Body of a hanging sack clamp, 200 a year. Zero is midway between the jaw shafts; y points away from the worker, z up.

Four flanged bearings carry the shafts at y = ±120, z = 0. Their mounting faces are 356.5 mm apart and look inward; M10 bolts sit 90 mm apart, on a line 60° from level. Each bearing pushes outward along y with up to 4.1 kN, 15 mm in from its mounting face.

At z = 150 a box 225 mm wide is welded on, from y = −228 to 162. Levers, links and their crosshead pass through there, within 61 mm of the middle. Two 4.76 mm plates that guide the crosshead are welded into the deck, from x = ±49.5 outward and from y = −38 to 38. Two hand valves hang below at x = ±72, y = −192 (M5 screws 58 apart, ports upward on a 34 mm square), with a regulator between them. Three small valves stand on top, outside the box. A Ø25.4 mm handle bar is welded along the front at y = −248.

Two thin sheet guards shut the channel in front of the levers and behind them. The front one, behind the hand valves, takes two M5 screws through each cheek at y = −142, z = 82 and 120; the rear one takes two M5 screws tapped into the deck at x = ±145, y = 180.

Keep it light. Fingers must not reach the levers.

One sheet bent to a channel gives a deck for the valves and two cheeks for the bearings, with only two bends to hold the bearings' spacing. It is S355, 4.76 mm thick, laser cut and bent on an inside radius of 7 mm. The deck is 366 mm wide and 425 mm long.

The shafts push apart, so each cheek is a tie. It reaches down to z = −56 between them; through two of its holes, 126 × 4.76 mm remain, and 4.1 kN gives 7 MPa. But the bearings pull 17.4 mm from the sheet's middle, which bends the cheek with 71 N m. If only the 84 mm under the holes took that, it would be 225 MPa, or about 235 with the pull. S355 yields at 355, so the sheet holds with a factor of 1.5, and the thickness also gives tapped M5 holes nearly six turns.

Round each shaft the cheek ends in a 32 mm lobe, and beyond the shafts at z = 10, which leaves the jaws room to swing. Windows in the deck pass levers and links, and others save weight. Beside the levers, the cheeks have only Ø40 mm holes, which ISO 13857 allows from 120 mm. The larger window in each cheek lies in front of the front guard. Edges are broken 0.3 mm while flat.

The part in CadQuery (millimetres):

```python
"""Clamp frame."""

from math import cos, radians, sin, sqrt, tan
import cadquery as cq

PLATE_5 = 4.76
EDGE_BREAK, FITTING_HOLE = 0.3, 25  # on the outline and windows; round holes up to the second size are left as cut
METRIC = {4: (0.7, 3.3, 4.5), 5: (0.8, 4.2, 5.5), 6: (1, 5, 6.6), 8: (1.25, 6.8, 9), 10: (1.5, 8.5, 11), 12: (1.75, 10.2, 13.5)}  # pitch, tap drill, clearance hole
DECK_TOP, DECK_W, DECK_FRONT, DECK_BACK, DECK_T, BEND_R = 150, 366, -235, 190, PLATE_5, 7
CHEEK_UNDER, CHEEK_LOBE, CHEEK_KEEL = 10, 32, -56
HINGE_Y = 120
UNIT_BOLTS = 90
UNIT_TILT = 60
GUIDE_X = 49.5
VALVE_X = 72
VALVE_Y = -192
VALVE_PORTS = 34
VALVE_SCREWS = 58
VALVE_PORT_HOLE = 22
REGULATOR_Y, REGULATOR_PORTS, REGULATOR_SCREWS, REGULATOR_SCREW_Y, REGULATOR_PORT_HOLE = -210, 24, 46, 14, 20
PILOT_SCREWS = 48
PILOT_VALVES = {  # each one's place, and its ports from front to back
    "selector": ((146, -165), {"pilot": "G1/8", "lever": "G1/4", "out": "G1/4", "hold": "G1/4"}),
    "grip": ((146, -44), {"out": "G1/4", "supply": "G1/4", "pilot": "G1/8"}),
    "interlock": ((-146, -150), {"in": "G1/8", "out": "G1/8", "sense": "G1/4"}),
}
CHEEK_SCREWS = ((-142, 82), (-142, 120))
DECK_SCREWS = ((-145, 180), (145, 180))
WINDOW_R = 15  # windows keep the clamp light, each as middle, width and height
TONGS_WINDOWS = (((0, -77), 74, 162), ((0, 55), 2 * (GUIDE_X + PLATE_5), 216), ((0, 0), 140, 38))  # for levers, links, guides and crosshead
CHEEK_WINDOW = ((-196, 76), 48, 100)
CHEEK_HOLE, CHEEK_PITCH, CHEEK_HOLES_Z = 40, 48, 72  # ISO 13857 allows round holes of this size 120 from the tongs


def polar(r, angle):
    return r * cos(radians(angle)), r * sin(radians(angle))


def break_edges(sheet, thickness):
    """Breaks a sheet's outline and windows on both sides. The blank is brushed before it is bent or welded."""

    def is_broken(edge):
        if abs(edge.Length() - thickness) < 0.01:
            return False
        if abs(edge.Length() - (DECK_BACK - DECK_FRONT)) < 0.01:  # bend lines
            return False
        return not edge.IsClosed() or 2 * edge.radius() > FITTING_HOLE

    return sheet.edges().filter(is_broken).chamfer(EDGE_BREAK)


def channel():
    """The clamp frame seen from the front: a deck and two cheeks of sheet."""
    inside = (
        cq.Workplane("XY", origin=(0, 0, CHEEK_KEEL))
        .box(DECK_W - 2 * DECK_T, 2 * DECK_W, DECK_TOP - DECK_T - CHEEK_KEEL, centered=(True, True, False))
        .edges("|Y and >Z")
        .fillet(BEND_R)
    )
    return (
        cq.Workplane("XY", origin=(0, 0, CHEEK_KEEL))
        .box(DECK_W, 2 * DECK_W, DECK_TOP - CHEEK_KEEL, centered=(True, True, False))
        .edges("|Y and >Z")
        .fillet(BEND_R + DECK_T)
        .cut(inside)
    )


UNIT_HOLES = [(s * (HINGE_Y + k * polar(UNIT_BOLTS / 2, UNIT_TILT)[0]), k * polar(UNIT_BOLTS / 2, UNIT_TILT)[1]) for s in (-1, 1) for k in (1, -1)]
VALVE_PORTS_AT = [(s * VALVE_X + i * VALVE_PORTS / 2, VALVE_Y + j * VALVE_PORTS / 2) for s in (-1, 1) for i in (-1, 1) for j in (-1, 1)]
VALVE_SCREWS_AT = [(s * VALVE_X + k * VALVE_SCREWS / 2, VALVE_Y) for s in (-1, 1) for k in (-1, 1)] + [(k * REGULATOR_SCREWS / 2, REGULATOR_Y + REGULATOR_SCREW_Y) for k in (-1, 1)]
PILOT_SCREWS_AT = [(x, y + k * PILOT_SCREWS / 2) for (x, y), _ in PILOT_VALVES.values() for k in (-1, 1)]


def window(plane, middle, width, height):
    opening = cq.Sketch().rect(width, height).vertices().fillet(WINDOW_R)
    return cq.Workplane(plane).center(*middle).placeSketch(opening).extrude(DECK_W, both=True)


def holes(plane, points, diameter):
    return cq.Workplane(plane).pushPoints(points).circle(diameter / 2).extrude(DECK_W, both=True)


def cheek_outline():
    """A cheek of the clamp frame, y across and z up; its lobes leave the jaws room to swing."""
    lobe = polar(CHEEK_LOBE, UNIT_TILT - 100)
    neck = sqrt(CHEEK_LOBE**2 - CHEEK_UNDER**2)
    keel = HINGE_Y + lobe[0] + (CHEEK_KEEL - lobe[1]) * tan(radians(100 - UNIT_TILT))
    return (
        cq.Workplane("YZ")
        .moveTo(-HINGE_Y - neck, CHEEK_UNDER)
        .lineTo(DECK_FRONT, CHEEK_UNDER)
        .lineTo(DECK_FRONT, DECK_TOP)
        .lineTo(DECK_BACK, DECK_TOP)
        .lineTo(DECK_BACK, CHEEK_UNDER)
        .lineTo(HINGE_Y + neck, CHEEK_UNDER)
        .threePointArc((HINGE_Y + CHEEK_LOBE, 0), (HINGE_Y + lobe[0], lobe[1]))
        .lineTo(keel, CHEEK_KEEL)
        .lineTo(-keel, CHEEK_KEEL)
        .lineTo(-HINGE_Y - lobe[0], lobe[1])
        .threePointArc((-HINGE_Y - CHEEK_LOBE, 0), (-HINGE_Y - neck, CHEEK_UNDER))
        .close()
        .extrude(DECK_W, both=True)
        .edges("|X")
        .filter(lambda e: abs(e.Center().z - CHEEK_UNDER) < 0.01)
        .fillet(8)
    )


frame = channel().intersect(cheek_outline())

# cheek openings
frame = (
    frame.cut(holes("YZ", UNIT_HOLES, METRIC[10][2]))
    .cut(holes("YZ", CHEEK_SCREWS, METRIC[5][2]))
    .cut(
        cq.Workplane("YZ")
        .center(0, CHEEK_HOLES_Z)
        .rarray(CHEEK_PITCH, CHEEK_PITCH, 4, 2)
        .circle(CHEEK_HOLE / 2)
        .extrude(DECK_W, both=True)
    )
    .cut(window("YZ", *CHEEK_WINDOW))
)

# deck openings
for tongs_window in TONGS_WINDOWS:
    frame = frame.cut(window("XY", *tongs_window))
frame = (
    frame.cut(holes("XY", VALVE_PORTS_AT, VALVE_PORT_HOLE))
    .cut(holes("XY", [(k * REGULATOR_PORTS / 2, REGULATOR_Y) for k in (-1, 1)], REGULATOR_PORT_HOLE))
    .cut(holes("XY", VALVE_SCREWS_AT + PILOT_SCREWS_AT, METRIC[5][2]))
    .cut(holes("XY", DECK_SCREWS, 5))  # M5
)

result = break_edges(frame, DECK_T)
```
